This is the left wall, seen from the front, of a drawer that holds 15 kg, including film cases 190 tall on end. It stands on a slide runner 350 long.

Lengths run back from the drawer front, heights up from the lower edge. The shelf above is at 297.

- Drawer front: bolts for 15 mm cams, drilling distance 34, at heights 44.5, 108.5 and 140.5; an 8 mm dowel entering 18 at 76.5.
- Drawer back: 18 thick, meets the inner face at length 319. Dowels enter 12 at heights 44.5 and 140.5; 4 mm screws pass through from outside at 70 and 115.
- Floor: 6 thick, underside at 22, enters 6.5, and slides in from the front.
- Runner: 3.5 mm screws from below, 14.2 in, at 70 and 280.

The upper edge shows. 5,000 a year.

The runner sets the length at 350, so the wall is supported from end to end. The height is ours to choose: 185 leaves 157 above the floor, enough to keep 190 mm cases from falling over the side.

White melamine-faced MDF, 18 thick, takes a groove 7 deep and still has 11 behind it. The groove is 6.5 wide, for 0.5 of play, and runs out at both ends so that the floor can slide in from the front.

The cam bores are in the inner face, 34 from the front edge and 13.5 deep. With the groove and the two dowel bores for the drawer back, they are cut in one set-up on the CNC router. The bores in the front and lower edges need a horizontal drill. The two screw holes are countersunk outside, clear of the slide.

The panel is cut 184 high; a 1 mm band covers the upper edge.

The model, in FreeCAD:

```python
"""Left drawer side.

The origin is the middle of the banded panel, 175 behind its front edge and 92.5 above its lower edge.
X points into the drawer, Y to the back and Z up.
"""

import FreeCAD as App
import Part
from FreeCAD import Vector

BOARD = 18
BAND = 1
BOX_H, BOX_INSIDE_D = 185, 310
BOX_D = 350
FLOOR_T = 6
FLOOR_RISE = 22
FLOOR_PLAY = 0.5
GROOVE_W, GROOVE_DEPTH = FLOOR_T + FLOOR_PLAY, 7
HEAD_RISE = 1.8  # of a screw's head above the board, in a rail
PITCH = 32  # System 32
CAM_D, CAM_H, CAM_EDGE = 15, 13.5, 34  # standard cam connector (Minifix 15) for 18 board, drilling distance 34
BOLT_BORE = 8
DOWEL_D, DOWEL_L, DOWEL_IN_FACE, DOWEL_ROOM = 8, 30, 12, 0.5
TIP_ROOM = 1  # under bolts and screws
LONG_D = 4
SHORT_D, SHORT_L = 3.5, 16
PILOT = {SHORT_D: 2.5}
SCREW_PLAY = 0.5
SCREW_INSET = 70  # from the corners of a board
BOX_FITTING_RISE = 48  # above and below the middle of the drawer side
BOTH = (-1, 1)
BOX_FRONT_Y = -BOX_D / 2
BOX_BACK_Y = BOX_FRONT_Y + BOX_INSIDE_D
GROOVE_Z = -BOX_H / 2 + FLOOR_RISE + GROOVE_W / 2


def pair(middle, length, inset):
    """Two places on an edge, each `inset` from its end."""
    return [middle + s * (length / 2 - inset) for s in BOTH]


BOX_FITTINGS_Z = [s * BOX_FITTING_RISE for s in BOTH]
# the upper two share a pull on the tall front
FRONT_BOLTS_Z = [*BOX_FITTINGS_Z, BOX_FITTINGS_Z[-1] - PITCH]
FRONT_DOWEL_Z = BOX_FITTINGS_Z[0] + PITCH
BACK_MID_Y = BOX_BACK_Y + BOARD / 2

inside = BOARD / 2
outside = -BOARD / 2
bottom = -BOX_H / 2

X = Vector(1, 0, 0)
Y = Vector(0, 1, 0)
Z = Vector(0, 0, 1)

panel = Part.makeBox(BOARD, BOX_D, BOX_H - BAND, Vector(outside, BOX_FRONT_Y, bottom))

# floor groove
panel = panel.cut(
    Part.makeBox(
        GROOVE_DEPTH, BOX_D, GROOVE_W,
        Vector(inside - GROOVE_DEPTH, BOX_FRONT_Y, GROOVE_Z - GROOVE_W / 2),
    )
)

# cams and their bolts
for z in FRONT_BOLTS_Z:
    panel = panel.cut(Part.makeCylinder(CAM_D / 2, CAM_H, Vector(inside, BOX_FRONT_Y + CAM_EDGE, z), -X))
    panel = panel.cut(Part.makeCylinder(BOLT_BORE / 2, CAM_EDGE, Vector(0, BOX_FRONT_Y, z), Y))

# dowels
panel = panel.cut(
    Part.makeCylinder(
        DOWEL_D / 2,
        DOWEL_L - DOWEL_IN_FACE,  # the dowel seats here, which sets how far it stands out
        Vector(0, BOX_FRONT_Y, FRONT_DOWEL_Z),
        Y,
    )
)
for z in BOX_FITTINGS_Z:
    panel = panel.cut(
        Part.makeCylinder(DOWEL_D / 2, DOWEL_IN_FACE + DOWEL_ROOM, Vector(inside, BACK_MID_Y, z), -X)
    )

# screw holes
for z in pair(0, BOX_H, SCREW_INSET):
    place = Vector(outside, BACK_MID_Y, z)
    panel = panel.cut(Part.makeCylinder((LONG_D + SCREW_PLAY) / 2, BOARD, place, X))
    panel = panel.cut(Part.makeCone(LONG_D, 0, LONG_D, place, X))

# pilots for the runner's screws
for y in pair(0, BOX_D, SCREW_INSET):
    panel = panel.cut(
        Part.makeCylinder(PILOT[SHORT_D] / 2, SHORT_L + TIP_ROOM - HEAD_RISE, Vector(0, y, bottom), Z)
    )

result = panel
Part.show(result)
```
